A robot hand has two sliding jaws. We need the finger that goes on each, for gripping things close to the hand. Datum: the slider's outer face (z = 0); x from the plane where the jaws meet; y from the hand's middle.

- Slider: M3 threads at x = 2 and 20, y = 13. It ends at x = 24.
- At y = 0 the finger passes over a gear and the other slider, neither higher than z = 0. It must not touch them.
- The hand's cover lies from z = 8 to 10, with a slot 18 mm wide, centred on y = 0. Screw heads stay under it.
- A rubber pad, 2 thick, 16 wide and 14 high, is glued on. Its face must lie at x = 0, its centre at z = 23.
- Grip 70 N, 140 N at peak.
- The tip ends below z = 35.
- 20 a year.

The screws sit 13 mm beside the line of grip, so the finger needs a foot that reaches sideways under the cover. I mill finger and foot from one piece of 6061-T6, in two set-ups. A bolted joint there would have no room.

The foot is 4 mm thick. With a 3 mm screw head on it that makes 7, under a cover at 8. The finger itself is 16 mm wide, 1 mm clear of the slot on each side, and its heel is raised by 0.6 mm to pass over the gear and the other slider.

The grip twists the foot where it joins the finger, a section 18 x 3.4 mm. At peak, 140 × 21 / (0.29 × 18 × 3.4²) = 49 MPa of shear, far below the shear yield of about 160.

Above the cover the finger narrows to 6 mm at the tip, so it gets between objects. A 6 mm radius eases the step in its back. The flat at x = 2 takes the pad, and the tip ends at z = 30.

The model, in CadQuery:

```python
"""Short finger."""

import cadquery as cq

RAIL_Y = 13
RACK_TO = 24
FINGER_W = 16
FINGER_HOLES = (2, 20)
FINGER_FOOT = 4
SHORT_FINGER = [(4, 0), (22, 0), (22, 12), (9, 16), (8, 30), (2, 30), (2, 14), (4, 9)]
CLEAR = {2: 2.4, 3: 3.4, 4: 4.5, 5: 5.5, 6: 6.6, 8: 9, 10: 11}

FOOT_SPAN = (-1.5, RACK_TO, FINGER_W / 2, RAIL_Y + 5)


def finger_side(corners):
    """Its heel clears the pinion and the other rack."""
    return cq.Workplane("XZ").polyline([(x, max(z, 0.6)) for x, z in corners]).close()


corners = SHORT_FINGER

finger = (
    finger_side(corners)
    .extrude(FINGER_W / 2, both=True)
    .edges(cq.selectors.NearestToPointSelector((9, 0, 16)))
    .fillet(6)
)

x0, x1, y0, y1 = FOOT_SPAN
foot = (
    cq.Workplane("XY", origin=(x0, y0, 0))
    .box(x1 - x0, y1 - y0, FINGER_FOOT, centered=False)
    .faces(">Z")
    .workplane(origin=(0, RAIL_Y, 0))
    .pushPoints([(x, 0) for x in FINGER_HOLES])
    .hole(CLEAR[3])
)

result = finger.union(foot)
```
